Two jointed struts hold a folding camera's bed open, and this is the lower link of each, 2,000 a year. Take the foot pivot as origin, with x towards the knee, 42 mm away. At the foot the link turns on a 3.97 mm shoulder. At the knee it carries the next link's pivot, whose tail is 3.0 mm. That next link lies flat on its outer face; it is 5 mm wide, with a round end 11.5 mm across at the knee. It must stop when it has folded 2.5 degrees past straight, towards -y. Between that link and the bracket on the inner side there is 1.63 mm. The greatest pull is 50 N, and users' damp fingers press on the knee.

A flat link fits the 1.63 mm gap, so it is laser cut from 1.52 mm DC01 steel and nickelled for damp fingers. Round ends of 9.5 mm surround the pivots. The foot is reamed to 4.0 mm to turn on its shoulder; the knee hole is 3.0 mm, to grip the tail.

A tail runs 10 mm past the knee and carries the stop: a 1.98 mm hole for a pressed 2 mm dowel, 7.5 mm beyond the knee and 3.83 mm to the -y side. There the dowel clears the other link's round end and meets its straight edge at 2.5 degrees.

The body is a bow 7.1 mm wide, whose middle lies 4.15 mm off the pivot line. At 50 N that bends it by 50 x 4.15 / 12.8 = 16 MPa, and tension adds under 5 MPa. Sideways, the thin sheet is much weaker.

CAD program (CadQuery, mm):

```python
"""Lower strut. The foot is at the origin; the tail beyond the knee carries the stop pin."""

from math import radians, tan
import cadquery as cq

SHEET = 1.52
PIN_D = 2
PIN_PRESS = PIN_D - 0.02
LOWER = 42
PAST_STRAIGHT = 2.5
STOP_PIN = (LOWER + 7.5, -3.5 - 7.5 * tan(radians(PAST_STRAIGHT)))
PIVOT_D = 4
TAIL_D = 3

strut = (
    cq.Workplane("XY")
    .moveTo(2, 1.5)
    .threePointArc((19, 7.7), (LOWER, 0))
    .lineTo(LOWER - 1, -5.4)
    .threePointArc((19, 0.6), (3, -2.3))
    .close()
    .extrude(SHEET)
)

tail = (
    cq.Workplane("XY")
    .polyline([(LOWER - 1, -5.4), (LOWER + 10, -6), (LOWER + 10, -0.8), (LOWER - 1, 2)])
    .close()
    .extrude(SHEET)
    .edges("|Z")
    .edges(">X")
    .fillet(2)
)

eyes = cq.Workplane("XY").pushPoints([(0, 0), (LOWER, 0)]).circle(4.75).extrude(SHEET)

holes = (
    cq.Workplane("XY")
    .circle(PIVOT_D / 2)
    .extrude(SHEET)
    .moveTo(LOWER, 0)
    .circle(TAIL_D / 2)
    .extrude(SHEET)
    .moveTo(*STOP_PIN)
    .circle(PIN_PRESS / 2)
    .extrude(SHEET)
)

result = strut.union(tail).union(eyes).cut(holes)
```
